A robot's battery holds a 2.05 kg cell block, 95 x 152 mm, in a moulded case, and this part fixes it there, once above and once below. Take the middle of the block's rear edge, on its insulated face, as datum. The case is 98.8 mm wide up to 3.2 mm above that face and 85.8 mm wide from there to 11.7 mm; both narrow forward by 0.52 degrees a side, and the step and the roof sink forward at the same angle. The upper one also carries a 70 x 110 mm circuit board with solder joints beneath, from 6.6 to 116.6 mm forward, and backs a plug's 32 mm wide ears at 151.1 mm. The plug's body is 16 mm wide, reaches back to 143.1 mm and floats 0.8 mm each way; body and ears stand from 1.1 to 9.1 mm above the face. Leads rise through a 15 mm hole, 36 mm to one side and 142.5 mm forward. A fall puts 400 N on it. 400 a year.

The case's stepped sides can hold the block without screws. A 1.5 mm plate is glued to the block's insulated face, with a bar along each side that rises 6 mm inside the step and stays under it outside. The bars follow the case's taper with 0.4 mm of play, so that the block goes in loosely and sits close once it is home. Sintered PA12 strays by about 0.3 mm, and on this taper every 0.1 mm beyond the play stops the block 11 mm short; with only 0.1 mm of play it could stop 22 mm short. With 0.4 mm it goes home, and sits within about 0.7 mm. Under 400 N upward they bear on over 700 mm2, less than 0.6 MPa.

A 62 x 102 mm window clears the solder joints and leaves a 4 mm rim for the board. Two posts, 9 mm high, back the plug's ears on either side of a 19 mm notch for its body. The opening for the leads is repeated on the other side, so the same piece turned over fits below. Sintered PA12 suits the taper, posts and thin plate, and it insulates.

The part in CadQuery (millimetres):

```python
"""Cell frame. One lies on each insulator. Its side bars taper with the case's rails, and hold the block up, down and sideways. The upper one also carries the protection board clear of the live bars welded to the cells, and backs the plug.
It is drawn as the upper one, in its place in the robot: the middle of the block's rear edge, on its insulated face, is at (0, 95.1, 214.3); forward is -y, up is z."""

import math
import cadquery as cq

LEAST_DRAFT = 0.52
MEDIUM_LENGTH = 58
PELVIS_HALF = 58
WAIST_T = 8
WAIST_Z = PELVIS_HALF + WAIST_T
BASE_Z = WAIST_Z + MEDIUM_LENGTH
BASE_T = 8
PACK_W = 102
PACK_H = 96
PACK_FRONT = -62
PACK_BACK = 96.5
PACK_WALL = 1.6
PACK_CORNER = (43.5, 39, 12)
PACK_Z = BASE_Z + BASE_T + PACK_H / 2
CELL_PITCH = 19
CELL_PLACES = (5, 8)
CELLS, PACK_BMS, BMS_BACK = (CELL_PLACES[0] * CELL_PITCH, CELL_PLACES[1] * CELL_PITCH, 67.6), (70, 110, 5), PACK_BACK - 8
PACK_ROOM = CELLS[1] + 1.4
CELL_Y, CELL_TOP, CELL_WAY = PACK_BACK - PACK_ROOM + CELLS[1] / 2, PACK_Z + CELLS[2] / 2, (-36, (CELL_PITCH - CELLS[1]) / 2, 15)  # all leads leave the block through its empty place: x, y, diameter
INSULATOR_T = 0.5
CELL_FRAME_T = 1.5
CELL_FRAME_PLAY = 0.4  # more than sintered PA12 strays, or the taper stops the block short of home
CELL_FRAME_BAR = (8, 6)
PACK_PLUG = (16, 13, 8)
PACK_EARS = (32, 3)
PACK_FRONT_T = 3
PLUG_FLOAT = 0.8

CELL_FRAME_Z = CELL_TOP + INSULATOR_T
BMS_FRONT = BMS_BACK - PACK_BMS[1]
PLUG_EARS_BACK = PACK_FRONT + PACK_FRONT_T + PACK_EARS[1]


def block(x0, x1, y0, y1, height, r=0):
    """A block that stands on the insulated face, with upright edges of radius r."""
    body = cq.Workplane(origin=(x0, y0, CELL_FRAME_Z)).box(x1 - x0, y1 - y0, height, centered=False)
    return body.edges("|Z").fillet(r) if r else body


def case_rail(play=0):
    """The space of the case's upper rail at +x, with play; it widens toward the front, for draft."""
    half, high, x, z = (v - play for v in (PACK_W / 2 - PACK_WALL, PACK_H / 2 - PACK_WALL - 0.4, PACK_CORNER[0] - 0.6, PACK_CORNER[1] - PACK_WALL + 0.1))
    r = 1 + play
    ends = []
    for depth in (0, PACK_ROOM):
        shift = depth * math.tan(math.radians(LEAST_DRAFT))
        ends.append(
            cq.Workplane("XZ", origin=(0, PACK_BACK - depth, PACK_Z))
            .moveTo(x - shift, high)
            .lineTo(x - shift, z + r)
            .tangentArcPoint((x + r, z - shift), relative=False)
            .lineTo(half - shift, z - shift)
            .lineTo(half - shift, high)
            .close()
            .val()
        )
    return cq.Workplane(obj=cq.Solid.makeLoft(ends, True))


(bar, high), half, front = CELL_FRAME_BAR, CELLS[0] / 2, PLUG_EARS_BACK + 0.2
back, gap, (x, y, d) = CELL_Y + CELLS[1] / 2, PACK_PLUG[0] / 2 + PLUG_FLOAT + 0.7, CELL_WAY

side_bar = block(half - bar, half, BMS_FRONT, back - 2, high)
plug_stop = block(gap, PACK_EARS[0] / 2, front, front + 6, PACK_PLUG[2] + 1)
lead_way = block(-x - d / 2 - 4, -x + d / 2, front - d, CELL_Y + y + d / 2, CELL_FRAME_T, 3)
rail = case_rail(CELL_FRAME_PLAY)

frame = block(-half, half, front, back, CELL_FRAME_T, 2)
for body in (side_bar, plug_stop):
    frame = frame.union(body).union(body.mirror("YZ"))
for body in (lead_way, rail):
    frame = frame.cut(body).cut(body.mirror("YZ"))

frame = frame.cut(block(-gap, gap, PACK_FRONT, front + 11, CELL_FRAME_T, 2))
frame = frame.cut(block(4 - PACK_BMS[0] / 2, PACK_BMS[0] / 2 - 4, BMS_FRONT + 4, BMS_BACK - 4, CELL_FRAME_T, 4))  # room for the board's solder joints

result = frame
```
